- Insulates a motor's coils from the walls of one stator slot.
- The slot, measured from the motor's axis: a mouth 3.2 mm wide, opening at 35.3 into a room 9.2 wide at its inner end and 14.9 at its outer end, 47.1 deep at the middle. Corners have 0.8 mm radius. The iron is 114 mm long.
- It is pushed in from one end before winding; wire of 0.95 mm then enters through the mouth. A flat wedge closes the mouth afterward, inside this part.
- At each end the coils turn over supports that stand 2.5 mm above the iron.
- 325 V, at least 2 mm of surface path from coil to iron, about 115 °C. Varnish fixes everything later.
- Needed: 72,000 a year.

The section never changes along the slot, so the liner is cut from a polyester profile. Folded film would spring away from the corners and take room from the wire.

The wall is 0.5 mm, and 0.1 mm of play all round lets the liner slide into the punched slot. Its outer corners follow the iron's 0.8 mm radius.

The channel closes inward in two lips that stop at the mouth's 3.2 mm width. Wire still passes between them, and the wedge later rests on them from inside, so the coil faces no bare iron there.

At 118 mm it stands 2 mm out of the iron at each end. With the 0.5 mm wall that makes a path of 2.5 mm from coil to iron. Its ends stay 0.5 mm below the supports over which the coils turn, so the wire doesn't press on them.

CAD program (CadQuery, mm):

```python
"""Slot liner. A polyester channel. Its lips lie under the wedge and its ends stand out, which makes the surface path from coil to iron 2.5 mm"""

from math import cos, radians, sin, tan
import cadquery as cq

STACK_L = 114
POLES = 12
POLE_W = 9
SHOE_BACK = 34.5
SLOT_BOTTOM = 45.5
SLOT_MOUTH = 3.2
SLOT_R = 0.8
LINER_T = 0.5
LINER_L = STACK_L + 4
SLOT_PLAY = 0.1
SLOT_HALF = 180 / POLES


def lean(depth, draft):
    return depth * tan(radians(draft))


def in_slot(r, t):
    """A point r along a pole and t beside it, seen from the middle of the next slot."""
    return r * cos(radians(SLOT_HALF)) + t * sin(radians(SLOT_HALF)), r * sin(radians(SLOT_HALF)) - t * cos(radians(SLOT_HALF))


def both_sides(points):
    return [*points, *[(x, -y) for x, y in reversed(points) if abs(y) > 1e-6]]


SHOE_TIP = SHOE_BACK / cos(radians(SLOT_HALF)) - lean(SLOT_MOUTH / 2, SLOT_HALF)


def liner_corners(inset=0):
    """The liner's outer face from edge to edge, or the face that lies so far inside it."""
    off, slant = SLOT_PLAY + inset, cos(radians(SLOT_HALF))
    side, bottom = POLE_W / 2 + off, SLOT_BOTTOM - off
    return both_sides([(SHOE_TIP + off / slant, SLOT_MOUTH / 2), in_slot(SHOE_BACK + off, side), in_slot(bottom, side), (bottom / slant, 0)])


outer, inner = liner_corners(), liner_corners(LINER_T)
liner = (
    cq.Workplane("XY")
    .workplane(offset=-LINER_L / 2)
    .polyline(outer[::-1] + inner)
    .close()
    .extrude(LINER_L)
)
for side, r in ((outer, SLOT_R), (inner, SLOT_R - LINER_T)):
    for x, y in side[1:-1]:
        liner = liner.edges("|Z").edges(cq.selectors.NearestToPointSelector((x, y, 0))).fillet(r)

result = liner
```
